- Joins the front right leg of a 40 kg spraying drone to the underside of its frame.
- Datum: where the leg's axis meets the frame's level underside; x points horizontally forward in the leg's plane, z up.
- Leg: aluminium tube, 22 mm, running down and forward at 18 degrees, in a plane that splays outward by 9.2 degrees. Its end stops 4.6 mm below the frame. It has a 4.2 mm cross hole, square to that plane, 42 mm down its axis from the datum.
- Frame floor: 4 mm glass-filled nylon with two 4.5 mm holes at x = −20, y = ±8. Screws come from above; a spanner can't reach beside the leg.
- Worst load: a 3 g landing on one side's two legs, about 600 N up the leg. A crossbar lower down braces the leg.
- Mud, hosing, 40 °C. Legs are changed in the field.
- 1,500 a year.

This is a cup at a compound angle under a level flange, which would take several machining set-ups but is one shot in a mould. I use PA6-GF30, which is tough enough for knocks.

The cup reaches 56 mm down and grips 51 mm of the leg. It is moulded undersize and drilled to 22.2 mm, so the fit doesn't depend on draft. The leg stops short of the frame, so the landing load passes through an M4 cross bolt. With 2.75 mm of wall on each side, 600/(2 x 4 x 2.75) = 27 MPa, which damp nylon bears.

The flange is 4 mm thick and 31 mm wide, and extends 27.5 mm to the rear, where the frame's two holes are. Ribs of 2 mm tie it to the cup. They run on both sides of each screw, 7.7 mm apart, so an M4 nut of 7 mm can't turn and no spanner is needed. The flange's top is cut level, while the cup follows the leg.

The part in CadQuery (millimetres):

```python
"""Leg socket B. Front right. Drawn from the brief's datum but with z up the leg, so the frame's level underside lies tilted."""

import math
import cadquery as cq

FLOOR = 4
LEG_D = 22
LEG_LEAN = 9.2
LEG_RAKE = 18
SOCKET_D = 28
SOCKET_LONG = 56
SOCKET_BOLT = 42
LEG_SCREWS = [(-20, -8), (-20, 8)]
NUT_SLOT = 7.7


def tan(degrees):
    return math.tan(math.radians(degrees))


def rect(x0, x1, y0, y1):
    return [(x0, y0), (x1, y0), (x1, y1), (x0, y1)]


# The level seat under the frame, as seen from its socket: z up the leg, x the way it is raked
seat = cq.Plane(
    cq.Location((0, 0, 0), (0, 1, 0), LEG_RAKE) * cq.Location((0, 0, 0), (1, 0, 0), LEG_LEAN)
)

# A cup on a flange; slots between ribs keep the nuts from turning
tip_r = (SOCKET_D - 0.6) / 2
root_r = tip_r + (SOCKET_LONG + 8) * tan(0.6)
cup = (
    cq.Workplane("XZ")
    .polyline([(0, -SOCKET_LONG), (tip_r, -SOCKET_LONG), (root_r, 8), (0, 8)])
    .close()
    .revolve(360, (0, 0, 0), (0, 1, 0))
)

# The flange's outline is true at z = 0 and its walls lean out by 1 degree as z rises
plan = [seat.toWorldCoords((x, y, 0)) for x, y in rect(-27.5, 0, -15.5, 15.5)]
flange = (
    cq.Workplane("XY", origin=(0, 0, 20))
    .polyline([(p.x, p.y) for p in plan])
    .close()
    .offset2D(20 * tan(1), "intersection")
    .extrude(-40, taper=1)
    .intersect(cq.Workplane(seat).rect(120, 120).extrude(-FLOOR))
)

# Ribs on both sides of each nut, and a web across them
slot_ys = [
    seat.toWorldCoords((x, y, -FLOOR - 1.6)).y + k * (NUT_SLOT / 2 + 1)
    for x, y in LEG_SCREWS
    for k in (-1, 1)
]
grow = 2 * 14 * tan(0.6)
webs = (
    cq.Workplane("XY", origin=(0, 0, 14))
    .pushPoints([(-15.5, y) for y in slot_ys])
    .rect(29 + grow, 2 + grow)
    .extrude(-44, taper=0.6)
)
cross_web = (
    cq.Workplane("XY", origin=(0, 0, 14))
    .center((-10.3 - 2) / 2, (slot_ys[0] + slot_ys[-1]) / 2)
    .rect(8.3 + grow, slot_ys[-1] - slot_ys[0] + grow)
    .extrude(-44, taper=0.6)
)
ribs = (
    cq.Workplane("XZ")
    .polyline([(-25.5, 14), (0, 14), (0, -26), (-12, -26), (-25.5, -3)])
    .close()
    .extrude(20, both=True)
    .intersect(webs.union(cross_web))
)

above_seat = cq.Workplane(seat).rect(120, 120).extrude(30)
leg_bore = (
    cq.Workplane("XY", origin=(0, 0, -SOCKET_LONG - 1))
    .circle((LEG_D + 0.2) / 2)
    .extrude(SOCKET_LONG + 10)
)
bolt_hole = (
    cq.Workplane("XZ", origin=(0, 0, -SOCKET_BOLT))
    .circle(4.2 / 2)
    .extrude(SOCKET_D, both=True)
)
screw_holes = (
    cq.Workplane(seat)
    .workplane(offset=-0.5 - FLOOR)
    .pushPoints(LEG_SCREWS)
    .circle(4.5 / 2)
    .extrude(FLOOR + 1.5)
)

socket = (
    cup.union(flange)
    .union(ribs)
    .cut(above_seat)
    .cut(leg_bore)
    .cut(bolt_hole)
    .cut(screw_holes)
)

result = socket
```
